The far end of a small ball-screw stage has to be closed and the screw supported there. Datum: middle of the stage body's underside, at its end face.
- Body: a channel 54 mm wide, floor 9 mm thick, walls 11 mm thick and 25 high. Its end has M3 threads at (±21, 10) and dowel holes at (±12, 4.5), 5.5 deep and reamed to 3.02 mm, so that 3 mm dowels pressed into the new part slide in.
- Screw axis at height 21.5, in a 13 x 5 mm ball bearing that starts 1 mm outside the body. It must be able to slide lengthwise as the screw warms.
- The table's underside passes overhead at height 33.
- Two 6 mm rubber pads, centred at (±16, 29), need a surface to sit on. A stalled motor presses on them with 560 N in all.
- 40 a year, two to a machine.

One milled 6061 plate, 54 mm wide and 8 mm thick, does both jobs. It is 32 mm high: just enough to back the pads fully, and 1 mm under the passing table.

The bearing's seat goes right through at 13 mm with a lead-in on both faces. With no shoulder to stop it, the bearing floats, and its 5 mm sit well inside the 8.

The pads' 560 N acts 19 mm above the screws. At screw height 41.6 mm of width remain beside the counterbores, so 10.6 N m on 444 mm³ gives 24 MPa, little for 6061-T6. Tipping about its lower edge, the plate pulls 560 x 29 / 10 / 2 = 812 N on each M3, which a steel screw holds. Dowel holes are reamed in the same set-up as the seat, 5 mm deep, so the screw comes out in line without adjusting. The upper corners are chamfered 6 mm, and the plate is anodised black.

CAD program (CadQuery, mm):

```python
"""End plate, drawn lying down: y is the height above the body's underside, and z points outward from its end face."""

import cadquery as cq

CLEAR = {2: 2.4, 3: 3.4, 4: 4.5, 5: 5.5, 6: 6.6, 8: 9}
SINK = {2: 4.3, 3: 6.2, 4: 7.8, 5: 9.5, 6: 11}
LEAD_IN = 0.5
REAM_STOCK = 0.2
REAM_RUN_OUT = 1.5
STAGE_W = 54
SCREW_Z = 21.5
BRACKET_H = 32
BEARING_D = 13
STAGE_DOWEL_D = 3
STAGE_DOWEL_L = 10
END_DOWELS = [(-12, 4.5), (12, 4.5)]
END_PLATE_T, END_PLATE_CORNER, END_BOLT_Y, END_BOLT_Z = 8, 6, 21, 10


def reamed(body, points, d, depth):
    """A blind dowel hole, with its pilot drilled deeper."""
    return (
        body.copyWorkplane(cq.Workplane("XY"))
        .pushPoints(points)
        .circle(d / 2)
        .cutBlind(depth)
        .pushPoints(points)
        .circle((round(d) - REAM_STOCK) / 2)
        .cutBlind(depth + REAM_RUN_OUT)
    )


def make_end_plate():
    plate = (
        cq.Workplane("XY")
        .box(STAGE_W, BRACKET_H, END_PLATE_T, centered=(True, False, False))
        .edges("|Z and >Y")
        .chamfer(END_PLATE_CORNER)
    )
    plate = (
        plate.faces(">Z")
        .workplane(origin=(0, 0, 0))
        .pushPoints([(0, SCREW_Z)])
        .hole(BEARING_D)  # the bearing floats in it
        .edges("%CIRCLE")
        .chamfer(LEAD_IN)
    )
    plate = (
        plate.faces(">Z")
        .workplane(origin=(0, 0, 0))
        .pushPoints([(s * END_BOLT_Y, END_BOLT_Z) for s in (-1, 1)])
        .cboreHole(CLEAR[3], SINK[3], 3.2)
    )
    return reamed(plate, END_DOWELS, STAGE_DOWEL_D, STAGE_DOWEL_L / 2)


result = make_end_plate()
```
